A gearmotor stands upright in a curtain robot and has to turn a level shaft, slowing from 133 to 100 rpm; this part sits on the motor and drives a 20-tooth straight bevel gear of module 0.8. Measured from the motor's face, the axes cross at right angles at 15.55 mm, and the motor shaft is 4 mm thick and 9 mm long, with a flat 0.5 mm deep from 2.3 mm upward. Two screw heads reach 3.1 mm high and come within 5.5 mm of the axis, the torque is 0.2 N m and 0.28 N m at peak, the teeth are greased, and the yearly need is 200,000.

The speeds ask for 20 × 100/133 = 15 teeth. With a face 3.3 mm wide, the mean pitch radius is 5.0 mm, so the peak torque puts 0.28/0.005 = 56 N on the teeth. That comes to roughly 80 MPa at the root, easy for hardened 42CrMo4, and hardness is what a small pinion needs against wear.

Cutting bevel teeth one gear at a time is slow at this volume. Metal injection moulding forms teeth, hub and D bore together.

The hub is 7.6 mm wide and starts where the shaft's flat starts, 2.3 mm above the motor. It passes the screw heads with 1.7 mm to spare, and the wider toothed part begins well above them. The bore is 4.08 mm, which leaves a film for retaining compound, and the flat carries the torque. Each tooth is thinned by a tenth of the module for backlash.

The model, in build123d:

```python
"""Bevel pinion."""

import math
from build123d import *

SIDES = (-1, 1)
WHEEL_Z = 132
TRAIN_L = 21.6
TRAIN_ANGLE = 48
BEVEL_M = 0.8
PINION_TEETH = 15
BEVEL_TEETH = 20
BEVEL_W = 3.3
PINION_HUB_D = 7.6
THINNING = 0.1  # of the module, off each tooth for backlash
MOTOR_Z = 102
MOTOR_SHAFT_D = 4
MOTOR_FLAT_Z = 2.3
BOND = 0.08
COUNTER_Z = WHEEL_Z - TRAIN_L * math.cos(math.radians(TRAIN_ANGLE))


def rectangle(a0, a1, b0, b1, radius=0):
    with BuildSketch() as sketch:
        with Locations(((a0 + a1) / 2, (b0 + b1) / 2)):
            Rectangle(abs(a1 - a0), abs(b1 - b0))
        if radius:
            fillet(sketch.vertices(), radius)
    return sketch.sketch


def polygon(corners, radius=0):
    turning = sum(a[0] * b[1] - a[1] * b[0] for a, b in zip(corners, corners[1:] + corners[:1]))
    with BuildSketch() as sketch:
        Polygon(*(corners if turning > 0 else corners[::-1]), align=None)
        if radius:
            fillet(sketch.vertices(), radius)
    return sketch.sketch


def d_section(diameter, flat):
    """A round with one flat, which faces +x."""
    with BuildSketch() as sketch:
        Circle(diameter / 2)
        add(rectangle(flat, diameter, -diameter, diameter), mode=Mode.SUBTRACT)
    return sketch.sketch


def prism(outline, axis, start, end, angle=0):
    """An outline in (y, z), (x, z) or (x, y), extruded along "x", "y" or "z" and narrowing by the draft angle as it goes."""
    plane, way = {"x": (Plane.YZ.offset(start), (1, 0, 0)), "y": (Plane.XZ.offset(-start), (0, 1, 0)), "z": (Plane.XY.offset(start), (0, 0, 1))}[axis]
    way = Vector(way) * math.copysign(1, end - start)
    solids = []
    for face in outline.faces():
        with BuildPart() as solid:
            extrude(plane * face, amount=abs(end - start), dir=way)
            if angle:
                draft(solid.faces().filter_by(lambda f: abs(f.normal_at().dot(way)) < 0.5), Plane(plane.origin, z_dir=way), angle)
        solids += solid.solids()
    return Part(solids)


def pocket(*sizes):
    add(prism(*sizes), mode=Mode.SUBTRACT)


def turned(profile):
    """A profile in (radius, z), revolved about z."""
    revolve(Plane.XZ * polygon(profile), Axis.Z)


def polar(radius, degrees):
    return radius * math.cos(math.radians(degrees)), radius * math.sin(math.radians(degrees))


def half_tooth(module, teeth, radius):
    """Half the angle, in degrees, that an involute tooth of 20 degrees takes at that radius."""
    involute, pitch = lambda a: math.tan(a) - a, module * teeth / 2
    base = pitch * math.cos(math.radians(20))
    return math.degrees((math.pi / 2 - THINNING) * module / (2 * pitch) + involute(math.radians(20)) - involute(math.acos(min(base / radius, 1))))


def back_cone(teeth, mate, height, scale=1):
    """(radius, z) on a bevel gear's back cone, that far above the pitch circle; the apex is the origin."""
    cone = math.atan2(teeth, mate)
    return scale * (BEVEL_M * teeth / 2 + height * math.cos(cone)), scale * (height * math.sin(cone) - BEVEL_M * mate / 2)


teeth = PINION_TEETH
mate = BEVEL_TEETH
hub_d = PINION_HUB_D
mounting = COUNTER_Z - MOTOR_Z - MOTOR_FLAT_Z
bore = d_section(MOTOR_SHAFT_D + BOND, (MOTOR_SHAFT_D + BOND) / 2 - 0.5)

distance, virtual = BEVEL_M * math.hypot(teeth, mate) / 2, teeth * math.hypot(teeth, mate) / mate
small, pitch, rim_depth = 1 - BEVEL_W / distance, BEVEL_M * virtual / 2, -1.9 * BEVEL_M
flank = [polar(r, 180 / virtual - half_tooth(BEVEL_M, virtual, r)) for r in (pitch - 0.5 * BEVEL_M, pitch + 0.35 * BEVEL_M, pitch + 1.2 * BEVEL_M)]
root = (pitch - 1.25 * BEVEL_M, flank[0][1] - 0.75 * BEVEL_M * math.tan(math.radians(9)))

def gap(scale):
    place = lambda p, s: Vector(back_cone(teeth, mate, p[0] - pitch, scale)[0], s * p[1] * scale, back_cone(teeth, mate, p[0] - pitch, scale)[1])
    with BuildLine() as section:
        for s in SIDES:
            Line(place(root, s), place(flank[0], s))
            ThreePointArc(*(place(p, s) for p in flank))
        for p in (root, flank[-1]):
            Line(place(p, -1), place(p, 1))
    return Face(section.wire())

with BuildPart() as cutter:
    loft([gap(small - 0.1), gap(1.1)], ruled=True)
back, front = back_cone(teeth, mate, rim_depth), back_cone(teeth, mate, rim_depth, small)
with BuildPart() as gear:
    turned([(0, -mounting), (hub_d / 2 - 0.1, -mounting), (hub_d / 2, back[1]), back, back_cone(teeth, mate, BEVEL_M), back_cone(teeth, mate, BEVEL_M, small), front, (0, front[1])])
    with PolarLocations(0, teeth):
        add(cutter.part, mode=Mode.SUBTRACT)
    pocket(bore, "z", -mounting, front[1])

result = gear.part
```
